- Fills the gap between a drone's pod and its removable left wing, and holds the sockets for the wing's plugs and the latch catch.
- Datum: x forward from the wing root, y left from the centreline, z up from the wing's chord plane.
- Wing end at y 140: four-digit aerofoil from x 5.3 to -292.4, 45.7 thick, 3% camber.
- Pod deck: superellipse, exponent 2.7, axis at z -62, its sides leaning in by 1.3° of mould draft from the axis up. Half width/height 139/158 at x 60, 132/145 at -100, 122/128 at -250, 106/110 at -380.
- Tubes through it (x, z): 32 diameter at -100, 7.5; 18 at -208, 6.5.
- Sockets: 26 x 13 at -135, 5; 12 round at -182, 5.
- Catch on a seat at z 20, screws at x -155 ±4.25, y 131. The latch needs a well 20 wide, from y 125 outward.
- Latch pull 200 N.
- 60 yearly.

One side follows the pod, the other ends as an aerofoil, and four passages cross between them. Sintered PA12 makes that without tooling; a formed skin would need separate blocks for the sockets and the latch.

The piece is hollow and open toward the wing, so the powder comes out. Its outer wall is 2 mm, and a 1.6 mm floor lies on the deck with a 0.1 mm glue gap. That broad floor spreads the bond over the curved deck.

Bosses with 4.5 mm of wall surround the tubes and sockets and give them length to bond on. The tube seats are only 0.1 mm over size, because they help set the wing's position. Sintering scatters by about ±0.3 mm, though, in a seat's place as in its size. So a jig must hold both tubes while the glue sets, and a tight seat is sanded out until its tube slides in where the jig holds it.

Under the catch the material stays solid for 10 mm. The two 1.7 mm pilot holes go 7.5 mm deep there, so the tapping screws grip full material against the latch's 200 N. The latch well is cut from above and keeps the catch below the surface.

The part in CadQuery (millimetres):

```python
"""Left root fairing."""

from math import cos, hypot, pi, radians, sin, sqrt, tan

import cadquery as cq

SIDES = (1, -1)  # left, right
BOND = 0.1
MOULD_DRAFT = 1.3
ROUTER_R = 3.1  # inside corners of routed openings
PILOT = 1.7  # for the 2.2 tapping screws
POD_Z = 268
POD_NOSE = 915
POD_PITCH = 40
DECK_FULLNESS = 2.7  # 2 would be an ellipse
POD_ROWS = (  # station, half width, height above the axis
    (-680, 51, 48), (-600, 66, 68), (-500, 85, 89), (-380, 106, 110), (-250, 122, 128), (-100, 132, 145), (60, 139, 158),
    (250, 143, 163), (450, 140, 155), (600, 127, 136), (720, 105, 108), (820, 73, 73), (880, 43, 42), (POD_NOSE, 0, 0))
DOOR_WALL = 1.6
WING_Z = 330
ROOT_Y, TIP_Y = 140, 1503  # a panel's skins run between these
WING_ROWS = ((125, 6, -293, 46), (TIP_Y, -54, -241, 22))  # y, leading edge, trailing edge, thickness
WING_CAMBER = 0.03
TRAILING_EDGE = 1.2

POD_SLEEVE = (-100, 7.5, 32)  # x, z, diameter
REAR_SLEEVE = (-208, 6.5, 18)
POWER_PLUG_X, SIGNAL_PLUG_X, SIGNAL_PLUG_D, PLUG_Z = -135, -182, 12, 5  # two 7 mm contacts; round 12-pin plug
WING_PLUG_SIZE = (13, 26)  # its pins lie along the longer side
LATCH_X, LATCH_Z, LATCH_WELL = -155, 20, (20, 125, 183)  # the well's width, inner and outer y
HOOK_Y = 137
CATCH_SCREWS = (6, 4.25)


def toward_nose(x):
    """A scale of stations that closes in on the round nose."""
    return -sqrt(max(POD_NOSE - x, 0))


def blend(rows, station):
    """The row at any station, on smooth curves that pass through the given rows and never overshoot them."""
    marks = [toward_nose(row[0]) for row in rows]
    place = toward_nose(station)
    k = min(max(sum(mark <= place for mark in marks) - 1, 0), len(rows) - 2)
    step = marks[k + 1] - marks[k]
    t = (place - marks[k]) / step

    def slope(i, column):
        spans = min(max(i - 1, 0), len(rows) - 2), min(i, len(rows) - 2)
        p, q = ((rows[j + 1][column] - rows[j][column]) / (marks[j + 1] - marks[j]) for j in spans)
        return 2 * p * q / (p + q) if p * q > 0 else 0

    return [(1 + 2 * t) * (1 - t) ** 2 * rows[k][c] + t * (1 - t) ** 2 * step * slope(k, c)
            + t * t * (3 - 2 * t) * rows[k + 1][c] + t * t * (t - 1) * step * slope(k + 1, c) for c in range(1, len(rows[0]))]


def stations(first, last, tip, pitch, nose=150):
    """Stations a pitch apart, and closer toward the tip."""
    a, b = (sqrt((tip - x) * (tip - x + 2 * nose)) for x in (first, last))
    count = max(round((a - b) / pitch), 4)
    return [tip + nose - hypot(nose, a + (b - a) * k / count) for k in range(count + 1)]


def arch_point(x, turn):
    wide, high = blend(POD_ROWS, x)
    radius = (abs(cos(turn)) ** DECK_FULLNESS + abs(sin(turn)) ** DECK_FULLNESS) ** (-1 / DECK_FULLNESS)
    rise = high * radius * sin(turn)
    return cq.Vector(x, (wide - rise * tan(radians(MOULD_DRAFT))) * radius * cos(turn), rise)


def arch_normal(x, turn):
    around = arch_point(x, turn + 0.001) - arch_point(x, turn - 0.001)
    return around.cross(arch_point(x + 0.02, turn) - arch_point(x - 0.02, turn)).normalized()


def skin_point(x, turn, outset):
    """A point of the section at x that lies outset over the outer face."""
    normal = arch_normal(x, turn)
    across = cq.Vector(0, normal.y, normal.z)
    return arch_point(x, turn) + across * (outset / across.dot(across))


def arch_wire(x, outset, count=20):
    points = [skin_point(x, pi * k / count, outset) for k in range(count + 1)]
    ways = [(skin_point(x, t + 0.001, outset) - skin_point(x, t - 0.001, outset)) * (pi / count / 0.002) for t in (0, pi)]
    for k, way in zip((0, -1), ways):
        points[k] = points[k] - way * (points[k].z / way.z)
    line = cq.Edge.makeSpline(points, tangents=ways, parameters=list(range(count + 1)), scale=False)
    return cq.Wire.assembleEdges([line, cq.Edge.makeLine(line.endPoint(), line.startPoint())])


def deck_body(first, last, outset):
    """Lofted upper half of the pod between two stations, in the wing's frame."""
    wires = [arch_wire(x, outset) for x in stations(first, last, POD_NOSE, POD_PITCH)]
    return cq.Workplane(obj=cq.Solid.makeLoft(wires)).translate((0, 0, POD_Z - WING_Z))


def wing_row(y):
    """Leading edge, trailing edge and thickness at y."""
    root, tip = WING_ROWS
    t = (y - root[0]) / (tip[0] - root[0])
    return [a + (b - a) * t for a, b in zip(root[1:], tip[1:])]


def foil_half(y, side, inset=0, aft=1, count=16):
    """The upper (1) or lower (-1) line of a four-digit aerofoil at y, from its nose to aft of the chord."""
    lead, trail, thick = wing_row(y)
    chord = lead - trail

    def point(q):
        s = q * q
        mean = WING_CAMBER * chord * (1 - ((s - 0.4) / (0.4 if s < 0.4 else 0.6)) ** 2)
        half = 5 * thick * (0.2969 * q - 0.126 * s - 0.3516 * s ** 2 + 0.2843 * s ** 3 - 0.1036 * s ** 4) + s * TRAILING_EDGE / 2
        return cq.Vector(lead - s * chord, y, mean + side * half)

    def sunk(q):
        way = (point(q + 0.0001) - point(q - 0.0001)).normalized()
        return point(q) + cq.Vector(-way.z, 0, way.x) * (side * inset)

    marks = [sqrt(aft) * k / count for k in range(count + 1)]
    ways = [(sunk(q + 0.001) - sunk(q - 0.001)) * (marks[1] / 0.002) for q in (0, marks[-1])]
    return cq.Edge.makeSpline([sunk(q) for q in marks], tangents=ways, parameters=list(range(count + 1)), scale=False)


def foil(y, inset=0, aft=1):
    upper, lower = (foil_half(y, side, inset, aft) for side in SIDES)
    return cq.Wire.assembleEdges([upper, cq.Edge.makeLine(upper.endPoint(), lower.endPoint()), lower])


def panel(first, last, inset=0, aft=1):
    """A length of wing."""
    return cq.Workplane(obj=cq.Solid.makeLoft([foil(y, inset, aft) for y in (first, last)], True))


def root_passages(first, last, grow=0):
    """Seats of the sleeves and plugs at the wing root, or the bosses round them."""
    length = last - first
    passages = cq.Workplane("XZ", origin=(0, last, 0))
    for x, z, d in (POD_SLEEVE, REAR_SLEEVE, (SIGNAL_PLUG_X, PLUG_Z, SIGNAL_PLUG_D + BOND)):
        passages = passages.moveTo(x, z).circle((d + BOND + grow) / 2).extrude(length)
    return (
        passages.moveTo(POWER_PLUG_X, PLUG_Z)
        .rect(WING_PLUG_SIZE[1] + 2 * BOND + grow, WING_PLUG_SIZE[0] + 2 * BOND + grow)
        .extrude(length)
    )


latch_well = (
    cq.Workplane("XY", origin=(LATCH_X, (LATCH_WELL[1] + LATCH_WELL[2]) / 2, LATCH_Z))
    .rect(LATCH_WELL[0], LATCH_WELL[2] - LATCH_WELL[1])
    .extrude(20)
    .edges("|Z")
    .fillet(ROUTER_R)
)

CATCH_HOLES = [(LATCH_X + side * CATCH_SCREWS[1], HOOK_Y - CATCH_SCREWS[0]) for side in SIDES]
pilots = cq.Workplane("XY", origin=(0, 0, LATCH_Z + 1)).pushPoints(CATCH_HOLES).circle(PILOT / 2).extrude(-8.5)


def make_left_root_fairing():
    """Hollow toward the wing."""
    deck, floor = (deck_body(-320, 30, BOND + wall) for wall in (0, DOOR_WALL))
    latch_block = cq.Workplane("XY", origin=(LATCH_X, 90, LATCH_Z - 10)).box(
        LATCH_WELL[0] + 4, ROOT_Y + 2 - 90, 30, centered=(True, False, False)
    )
    hollow = (
        panel(101, ROOT_Y + 1, 2, 0.9)
        .cut(floor)
        .cut(latch_block)
        .cut(root_passages(90, ROOT_Y + 2, 9))
    )
    return (
        panel(100, ROOT_Y)
        .cut(deck)
        .cut(hollow)
        .cut(root_passages(90, ROOT_Y + 1))
        .cut(latch_well)
        .cut(pilots)
    )


result = make_left_root_fairing()
```
